- Closes the motor end of a robot joint, supports the rotor's rear bearing, and carries brake and electronics.
- Datum: the housing's end face, positive outward; angles from the joint's side port.
- Housing: Ø85.05 bore; M3 threads on Ø100 at 90°, 210°, 330°. Motor coils begin 5 mm inside.
- Bearing: Ø58, from −2.5 to 4.5, free to shift lengthwise.
- Brake pin: in a hardened bush, Ø6 and 7 long, 38 mm from the axis at 120°; 46 N sideways.
- Its solenoid: two M2.5 screws 0.8 mm farther out than the pin and two Ø2 pegs 5 mm farther out, all 9.7 mm to either side.
- On Ø97: M3 cap posts at 60°, 180°, 300°; M2.5 board posts at 75°, 195°, 315°; Ø2.5 board dowels at 44°, 224°.
- Motor wires, with plugs already on, leave at 240°, 42.6 mm out.
- 9,000 a year.

Bearing and brake bush both want 7 mm of length, but the rim needs less. So the disc is 4.5 mm thick, with a 2.5 mm pilot on its inner side. The pilot centres it in the housing at Ø85, gives bearing and bush their full length, and still clears the coils by 2.5 mm.

It is turned from aluminium 6061-T6 and then drilled, since one clamping can place every hole from the same centre. The bearing's bore is Ø58.03, a sliding fit, so the shaft can grow lengthwise when warm.

The bush's hole is reamed 0.02 mm under 6, and the dowel holes as much under 2.5, for press fits. The solenoid's pegs sit in reamed Ø2 holes. Posts and solenoid screws get tapped through holes.

The wires' plugs could not pass a plain hole. A Ø7 hole with a 5 mm slot to the rim lets the wires slip in sideways.

The model, in CadQuery:

```python
"""Large end shield. z = 0 is its outer face, 4.5 mm outside the housing's end face; z points outward, x to the side port."""

import math
import cadquery as cq


class Large:
    """Base, shoulder and elbow."""
    stator_r = 42.5  # motor 85 x 13
    shield_r, shield_circle, shield_m = 54, 50, 3
    bearing = (22.5, 29, 7)  # inner radius, outer radius, width
    post_circle = 48.5


SLIP = 0.015
LEAD_IN = 0.4
CLEAR = {2.5: 2.9, 3: 3.4, 4: 4.5, 8: 9}
SHIELD_T, SHIELD_PILOT = 4.5, 2.5
CAP_ANGLES, POST_ANGLES, SHIELD_ANGLES, DOWEL_ANGLES, BRAKE_ANGLE, LEAD_ANGLE = (60, 180, 300), (75, 195, 315), (90, 210, 330), (44, 224), 120, 240
BOARD_PIN = (2.5, 20)
PRESS_PIN = 0.02
LEAD_HOLE = 7
LEAD_SLOT = 5
PIN_BUSH = 6
SOLENOID_FEET = ((0.8, -9.7), (0.8, 9.7))
SOLENOID_PEGS = ((5, -9.7), (5, 9.7))
PEG_D = 2


def pin_circle(s):
    return s.stator_r - 4.5


def lead_circle(s):
    return s.stator_r + 0.1


def brake_place(s):
    return cq.Location((0, 0, 0), (0, 0, 1), BRAKE_ANGLE) * cq.Location((pin_circle(s), 0, 0))


def on_posts(s, angles):
    return [polar(s.post_circle, angle) for angle in angles]


def polar(r, angle):
    return r * math.cos(math.radians(angle)), r * math.sin(math.radians(angle))


def end_shield_holes(s):
    """Place, diameter and kind of each hole through the end shield."""
    feet, pegs = ([(brake_place(s) * cq.Location((x, y, 0))).toTuple()[0][:2] for x, y in points] for points in (SOLENOID_FEET, SOLENOID_PEGS))
    return [*[(polar(s.shield_circle, a), CLEAR[s.shield_m], "drill") for a in SHIELD_ANGLES],
            *[(p, 3, "tap") for p in on_posts(s, CAP_ANGLES)], *[(p, 2.5, "tap") for p in feet + on_posts(s, POST_ANGLES)],
            *[(p, BOARD_PIN[0] - PRESS_PIN, "ream") for p in on_posts(s, DOWEL_ANGLES)], *[(p, PEG_D, "ream") for p in pegs],
            (polar(pin_circle(s), BRAKE_ANGLE), PIN_BUSH - PRESS_PIN, "ream")]


s = Large
bore_r = s.bearing[1] + SLIP

pilot = cq.Workplane("XY").circle(s.stator_r).circle(bore_r).extrude(-SHIELD_T - SHIELD_PILOT)
part = cq.Workplane("XY").circle(s.shield_r).circle(bore_r).extrude(-SHIELD_T).union(pilot)
part = part.faces("<Z").edges().chamfer(LEAD_IN)
part = part.faces(">Z").edges(cq.selectors.RadiusNthSelector(0)).chamfer(LEAD_IN)
part = part.faces(">Z").edges(cq.selectors.RadiusNthSelector(-1)).chamfer(0.3)

for place, d, _ in end_shield_holes(s):
    part = part.pushPoints([place]).hole(d)

slot = (
    cq.Workplane("XY")
    .box(s.shield_r, LEAD_SLOT, 4 * SHIELD_T, centered=(False, True, True))
    .translate((lead_circle(s), 0, 0))
    .rotate((0, 0, 0), (0, 0, 1), LEAD_ANGLE)
)
part = part.pushPoints([polar(lead_circle(s), LEAD_ANGLE)]).hole(LEAD_HOLE).cut(slot)

result = part
```
